Inside a robot's palm, small gear motors bend the fingers by winding cord. This part is the winch drum on one motor. From the motor's face, its 3 mm shaft stands out 6 mm and has a flat 1 mm from the centre. It has 0.05 mm of play in the motor. Two plain bushes of 5 mm nominal bore, 5.06 mm as fitted, lie at 0.4 to 3.4 mm and at 8.6 to 11.6 mm. A 1 mm cord must leave at 3 mm radius, about 6 mm from the face. One end bends the finger and the other straightens it, so one winds in as the other pays out, by at most some 12 mm. The palm leaves a diameter of 9.8 mm between the bushes. The motor can hold 1.2 N m. Each robot has twelve, so 1,200 a year.

Holding 1.2 N m at 3 mm radius pulls the cord with 400 N, far too much side load for a small gear motor's shaft. So the spool runs in both bushes on 5 mm journals, 200 N each, and the shaft gives only torque, through a D-shaped bore. The journals have 0.06 mm of play in the bushes; the shaft has 0.03 mm in its bore and 0.05 mm in the motor, 0.08 mm together, so the bushes take the pull first.

The drum is 5 mm across, which puts the middle of the cord at 3 mm. It is 3.4 mm wide between 9 mm flanges. With 12 mm of travel on an 18.8 mm circumference it turns less than once, so both ends of the cord find room side by side. They are one cord, knotted in the bore just beyond the shaft's end. Two 1 mm strands need 2 mm and can't both come out by one 1.4 mm hole, so that hole is drilled on through the opposite wall, and each end has its own.

The wall is only 1 mm. Bending gives 400 × 8.2 / 4 = 820 N mm on 10.6 mm³, or 77 MPa, and the torque adds 1,200 / 21.2 = 57 MPa in shear. The edge of either hole can see about three times as much, so I turn it from 42CrMo4. Tumbling rounds the edges that the cord meets.

The model, in build123d:

```python
"""Spool. Winds the flexor in as it pays the extensor out; they are one cord, knotted in its bore. It runs in a bush at each end, so the motor's shaft bears only torque"""

import math
from build123d import *

LEAD_IN = 0.4
SPOOL_R = 3
CORD = 1
CORD_HOLE = 1.4
SHAFT_D = 3
SHAFT_FLAT = 1
DRUM_Z, DRUM_W, SPOOL_D, SPOOL_W, WINCH_BUSH, KNOT_Z = 6, 3.4, 9, 5, (5, 7, 3), 6.9
SPOOL_ENDS = [DRUM_Z + s * (SPOOL_W / 2 + 0.1 + WINCH_BUSH[2]) for s in (-1, 1)]
DOWN = (Align.CENTER, Align.CENTER, Align.MAX)
X, Y, Z = Vector(1, 0, 0), Vector(0, 1, 0), Vector(0, 0, 1)


def on(point, normal):
    """A place on a face, with z pointing out of it."""
    return Plane(point, z_dir=normal).location


def rounded_loop(corners):
    """A closed wire through corners (point, radius)."""
    spans = []
    for (before, _), (here, radius), (after, _) in zip([corners[-1], *corners], corners, [*corners[1:], corners[0]]):
        back, ahead = (before - here).normalized(), (after - here).normalized()
        half = math.radians(back.get_angle(ahead)) / 2
        reach = radius / math.tan(half)
        spans.append((here + back * reach, here + (back + ahead).normalized() * (radius / math.sin(half) - radius), here + ahead * reach) if radius else (here,))
    edges = []
    for span, following in zip(spans, spans[1:] + spans[:1]):
        if len(span) > 1:
            edges.append(Edge.make_three_point_arc(*span))
        if (span[-1] - following[0]).length > 1e-5:
            edges.append(Edge.make_line(span[-1], following[0]))
    return Wire(edges)


def rounded_wire(corners):
    """A flat outline through corners (u, v) or (u, v, radius)."""
    return rounded_loop([(Vector(u, v), radius[0] if radius else 0) for u, v, *radius in corners])


def outline(corners):
    return Face(rounded_wire(corners))


def oblong(u0, u1, v0, v1, radius=0):
    return [(u0, v0, radius), (u1, v0, radius), (u1, v1, radius), (u0, v1, radius)]


def prism(corners, axis, start, end, mode=Mode.ADD):
    """Extrudes an outline along x (corners y, z), y (corners x, z) or z (corners x, y)."""
    plane, way = {"x": (Plane.YZ, X), "y": (Plane.XZ, Y), "z": (Plane.XY, Z)}[axis]
    return extrude(Pos(way * start) * (plane * outline(corners)), abs(end - start), dir=way * (1 if end > start else -1), mode=mode)


def bore(places, d, depth):
    with Locations(*places):
        Cylinder(d / 2, depth, align=DOWN, mode=Mode.SUBTRACT)


def turned(outside, inside=(), lead_in=LEAD_IN, mode=Mode.ADD):
    """Revolves steps about z. Each side reads z, diameter, z, diameter ... z; convex corners get their lead-in."""
    side = lambda steps: [(d / 2, z) for k in range(1, len(steps), 2) for d, z in ((steps[k], steps[k - 1]), (steps[k], steps[k + 1]))]
    corners = [Vector(p) for p in side(outside) + side(inside or (outside[0], 0, outside[-1]))[::-1]]
    points = []
    for a, b, c in zip([corners[-1], *corners], corners, [*corners[1:], corners[0]]):
        if lead_in and b.X and (b - a).cross(c - b).Z > 0 and min((a - b).length, (c - b).length) > 3 * lead_in:
            points += [b + (a - b).normalized() * lead_in, b + (c - b).normalized() * lead_in]
        else:
            points.append(b)
    revolve(Plane.XZ * outline([(p.X, p.Y) for p in points]), Axis.Z, mode=mode)


(z0, z1), journal = SPOOL_ENDS, WINCH_BUSH[0]
with BuildPart() as spool:
    turned((z0, journal, DRUM_Z - SPOOL_W / 2, SPOOL_D, DRUM_Z - DRUM_W / 2, 2 * SPOOL_R - CORD, DRUM_Z + DRUM_W / 2, SPOOL_D, DRUM_Z + SPOOL_W / 2, journal, z1), (z0, SHAFT_D + 0.03, z1), 0)
    prism(oblong(SHAFT_FLAT + 0.015, 1.6, -1.2, 1.2), "z", z0, z1)
    bore([on((SPOOL_R, 0, KNOT_Z), X)], CORD_HOLE, 2 * SPOOL_R)  # through both walls: a hole for each end of the cord

result = spool.part
```
